A pinion's journal must be carried where it leaves a cast aluminium gear room, and the room must be closed there. Depths are from the casting's side face.
- Seat: 18.2 mm (+0.01), 2.4 mm deep, ending on a step to 17.6 mm. A second such seat lies 19.5 mm away, so only 1.3 mm of casting parts them.
- Journal: 9.97 mm, ground and hardened, reaching 1.35 mm outside the side face.
- There it meets a jaw's cheek, which turns with it and needs a thrust face with 0.06 mm of play.
- A 1.2 mm cover sheet with a 14.9 mm hole is to be held on the outside.
- Load up to 422 N radially at rest; swings of 91°, up to 37.5 rad/s.
- 5 to 60 °C, no oiling in service, no copper-based metals or PTFE.
- Two per gripper, 6,000 a year.

Without bronze, PTFE or later oiling, the choice is sintered steel filled with oil. Pressing and sizing also give a stepped ring its whole form at 6,000 a year.

The 10 mm bore runs the length of the ring, 3.69 mm. About 3.15 mm of it carries, so the pressure is 422 / (10 x 3.15) = 13.4 MPa.

The outside is 18.22 mm, with 0.008 mm allowed below. Sizing usually holds only about 0.013 mm at this diameter, so every ring is gauged and those outside the 0.008 mm are sorted out. In its seat it is then between 0.002 and 0.02 mm tight at 20 °C, since a heavier press could make the thin web yield. The step stops it going in and the cheek stops it coming out, so the light fit need not hold it alone. At 60 °C the aluminium seat has outgrown the steel ring by about 0.007 mm, which leaves the loosest ring 0.005 mm of play. The journal still does not drag it round, since friction under the load has a longer lever at the seat than in the bore.

A 15 mm collar stands 1.29 mm out of the casting. Its end is the cheek's thrust face, and its rim stretches the cover sheet's hole by 0.1 mm and holds it. The sheet lies 0.09 mm below the thrust face and never rubs. A lead-in at the inner end starts the ring square.

The model, in build123d:

```python
"""Bearing cover. Closes the gear room behind the pinion, and stops on the room's step."""

from build123d import *

EDGE, FINE_EDGE = 0.3, 0.2  # lead-ins and broken edges
TOWER_T = 11
GEAR_ROOM = 6.2
SIDE_WALL = (TOWER_T - GEAR_ROOM) / 2
HUB_D = 10
COVER_D, COVER_FIT = 18.2, 0.02  # a light press fit, since only a thin cast web parts the two covers' seats
SEAT_LEAD = 0.1  # depth of the bearings' lead-in
END_PLAY = 0.12
THRUST_D = 15
FORK_W = 13.7
THRUST_T = (FORK_W - END_PLAY - TOWER_T) / 2


def turned(outline):
    """A section through the axis Z from (diameter, z) corners."""
    with BuildSketch(Plane.XZ) as section:
        Polygon(*[(d / 2, z) for d, z in outline], align=None)
    return section.sketch


def bearing_outlines(seat_d, fit):
    """(diameter, z) along the outside and the bore of a pivot bearing, from its inner end. Z = 0 is the casting's side face."""
    d = seat_d + fit
    outside = [(d - 2 * SEAT_LEAD, -SIDE_WALL), (d, EDGE - SIDE_WALL), (d, 0), (THRUST_D, 0), (THRUST_D, THRUST_T - EDGE), (THRUST_D - 2 * EDGE, THRUST_T)]
    return outside, [(HUB_D + 2 * EDGE, -SIDE_WALL), (HUB_D, EDGE - SIDE_WALL), (HUB_D, THRUST_T - FINE_EDGE), (HUB_D + 2 * FINE_EDGE, THRUST_T)]


seat_d = COVER_D
fit = COVER_FIT

outside, bore = bearing_outlines(seat_d, fit)
with BuildPart() as bearing:
    revolve(turned([*outside, *reversed(bore)]), Axis.Z)

result = bearing.part
```
